The leg of a load-bearing suit needs a straight member beside the thigh, whose working length can be set to the wearer.

- Upper end: a square socket with a 20.4 mm bore, its corners rounded to 3.2 mm, 30 deep, bonded and held by a 4 mm cross pin 15 from the end.
- Lower end: a guide socket of the same bore and depth. Its floor lies 266 mm below the upper one's.
- A stem from the knee slides inside the member. Its head is 16.6 mm square and 24 high. An M6 screw goes through the rear wall into that head and clamps the wall under a 14 mm plate.
- The screw must travel from 37 to 73 mm above the lower end, and stop there.
- A strap clamp grips the outside.
- Load: 26 kg of suit and payload on one leg, landing at three times its weight, about 800 N, up to 10 mm off the middle fore and aft, and 45 mm off it toward the wearer, where the hip's abduction hinge and the heel lie.
- 40 are needed a year.

Both sockets and the sliding head ask for a square hollow section, so I saw standard 6061 tube, 20 × 20 × 1.5, to 266 mm. Its outside corners must have a 3 mm radius to enter the sockets. Common extruded tube has sharp ones, and its four edges are then milled to that radius over the whole length. Its 17 mm bore leaves 0.4 for the stem's head. The square shape also keeps the stem from turning.

A slot 6.6 wide and 42.1 long in the rear wall lets the screw travel its 36 mm, and its ends are the stops. It begins 34 mm from the lower end, 4 above the guide socket's mouth. Only one wall is slotted, so the other three stay whole beside it.

Strength is no problem. The slotted section has about 95 mm², so 800 N gives 8 MPa. Ten millimetres off the middle adds 8 N m on some 450 mm³, about 18 MPa more. The 45 mm sideways add 36 N m on some 580 mm³, another 62 MPa. That makes 88 MPa in all, and 6061-T6 yields at about 240. The wall is there for the clamp and the straps, not for the weight.

The cross pin's 4 mm hole is drilled through both walls in a jig.

The model, in OpenSCAD:

```openscad
// Thigh strut.

$fn = 96;

LEG_TRAVEL = [-15, 21];  // of thigh and shank, each
CLAMP_SCREW = 6;
CLEARANCE = 6.6;  // hole for the clamp screw
SLOT_PLAY = 0.1;  // a slot is so much longer than its screw needs
THIGH = 410;
TUBE = 20;
TUBE_WALL = 1.5;
TUBE_R = 3;
SOCKET_L = 34;
SOCKET_DEEP = 30;
CROSS_PIN = 4;
HIP_SOCKET = 66;
KNEE_UPPER_SOCKET = 64;
STEM_OUT = 16;
STEM_SCREW = 78;
SOCKET_CROWN = [27, 10];

HIP_SOCKET_BACK = HIP_SOCKET + SOCKET_CROWN[1] - SOCKET_L + SOCKET_DEEP;
SOCKET_FLOOR = SOCKET_L - SOCKET_DEEP;
STRUT_SLOT = [for (q = [LEG_TRAVEL[1], LEG_TRAVEL[0]]) STEM_SCREW - STEM_OUT - SOCKET_FLOOR - q];  // where the clamp screw stops
THIGH_TUBE = THIGH - HIP_SOCKET_BACK - KNEE_UPPER_SOCKET - 2 * SOCKET_FLOOR;

eps = 0.01;

module bar_outline(width, radius) {
    offset(r = radius)
        square(width - 2 * radius, center = true);
}

// A slot along y whose ends stop the clamp screw at start and end.
module slot_between(start, end) {
    overall = end - start + CLAMP_SCREW + SLOT_PLAY;
    hull()
        for (side = [-1, 1])
            translate([0, (start + end) / 2 + side * (overall - CLEARANCE) / 2])
                circle(d = CLEARANCE);
}

// Its end at the knee lies at z = 0.
module strut(length) {
    difference() {
        linear_extrude(length)
            bar_outline(TUBE, TUBE_R);

        translate([0, 0, -eps])
            linear_extrude(length + 2 * eps)
                bar_outline(TUBE - 2 * TUBE_WALL, TUBE_R - TUBE_WALL);

        // clamp screw slot, through the wall at -x only
        translate([-TUBE, 0, 0])
            rotate([90, 0, 90])
                linear_extrude(TUBE)
                    slot_between(STRUT_SLOT[0], STRUT_SLOT[1]);

        // cross pin, through both walls
        translate([0, 0, length - SOCKET_DEEP / 2])
            rotate([0, 90, 0])
                cylinder(d = CROSS_PIN, h = TUBE + 2 * eps, center = true);
    }
}

strut(THIGH_TUBE);
```
